- Presses a dust filter onto its seal and passes a vibration into it.
- Datum: centre of the filter's top. The filter is 280 (x) × 200 (y), with a 15 mm rim; air leaves upward through the middle.
- Two upright sleeves, 10 across, stand at x ±151. A spring round each, 17 across, pushes down with 112 N.
- The frame must move freely on the sleeves and lift off.
- Motor: 38 across, 60 long, shaft level along x, pilot 13, two M3 threads 25 apart. Its weight sweeps a radius of 18.5 and pulls 27 N, turning at 3,000 rpm.
- Chamber walls at x ±164, cover 111 above.
- Dry filtered air; 1,500 needed yearly.

The frame has to push on the rim yet leave the pleats open. I cut it from 3 mm S235 as a 15 mm border with two large windows and a 40 mm bar between them for the motor.

An ear at each side reaches x 162, 2 mm short of the wall, and takes a spring. The spring acts 11 mm outside the filter's edge, so the 28 mm wide ear sees 112 N × 11 mm / 42 mm³ = 29 MPa. Its 12 mm hole has 1 mm of play round the sleeve, so the frame can shake, while the 17 mm spring still finds a seat.

The motor's tab is bent up from metal that the left window would waste, so no bracket is welded or screwed on. The shaft stands 28 mm up. That keeps the motor 6 mm above the bar and the weight clear of the filter.

Zinc plating protects the cut edges.

CAD program (CadQuery, mm):

```python
"""Shaker frame."""

import cadquery as cq

PLATE = 3
FILTER_SIZE = (280, 200, 60)
FILTER_RIM = 15
ROD_X = 151
SLEEVE_D = 10
SHAKER_TAB_X = 36
SHAKER_RISE = 28
SHAKER_SCREW = 12.5

(w, d, _), bar = FILTER_SIZE, SHAKER_TAB_X - 2 * PLATE

ears = cq.Workplane("XY").rect(2 * (ROD_X + 11), 28).extrude(PLATE)
frame = (
    cq.Workplane("XY")
    .rect(w, d)
    .extrude(PLATE)
    .union(ears)
    .edges("|Z and (<X or >X)")
    .fillet(6)
    .edges("|Z and (<Y or >Y)")
    .fillet(8)
    .edges("|Z")
    .edges(cq.selectors.BoxSelector((-w / 2 - 1, -15, -1), (w / 2 + 1, 15, PLATE + 1)))
    .fillet(4)
)

for x0, x1 in ((FILTER_RIM - w / 2, -10), (bar, w / 2 - FILTER_RIM)):
    window = (
        cq.Workplane("XY")
        .center((x0 + x1) / 2, 0)
        .rect(x1 - x0, d - 2 * FILTER_RIM)
        .extrude(PLATE)
        .edges("|Z")
        .fillet(8)
    )
    frame = frame.cut(window)

# tab for the motor
tab = (
    cq.Workplane("XZ")
    .moveTo(bar - 10, 0)
    .lineTo(bar, 0)
    .tangentArcPoint((SHAKER_TAB_X, 2 * PLATE), relative=False)
    .lineTo(SHAKER_TAB_X, SHAKER_RISE + 18)
    .lineTo(SHAKER_TAB_X - PLATE, SHAKER_RISE + 18)
    .lineTo(SHAKER_TAB_X - PLATE, 2 * PLATE)
    .tangentArcPoint((bar, PLATE), relative=False)
    .lineTo(bar - 10, PLATE)
    .close()
    .extrude(20, both=True)
)
frame = frame.union(tab)

# it floats on the sleeves
rod_holes = (
    cq.Workplane("XY")
    .pushPoints([(ROD_X, 0), (-ROD_X, 0)])
    .circle((SLEEVE_D + 2) / 2)
    .extrude(PLATE)
)
motor_holes = (
    cq.Workplane("YZ", origin=(bar, 0, SHAKER_RISE))
    .circle(13.5 / 2)
    .pushPoints([(SHAKER_SCREW, 0), (-SHAKER_SCREW, 0)])
    .circle(3.4 / 2)
    .extrude(SHAKER_TAB_X - bar)
)

result = frame.cut(rod_holes).cut(motor_holes)
```
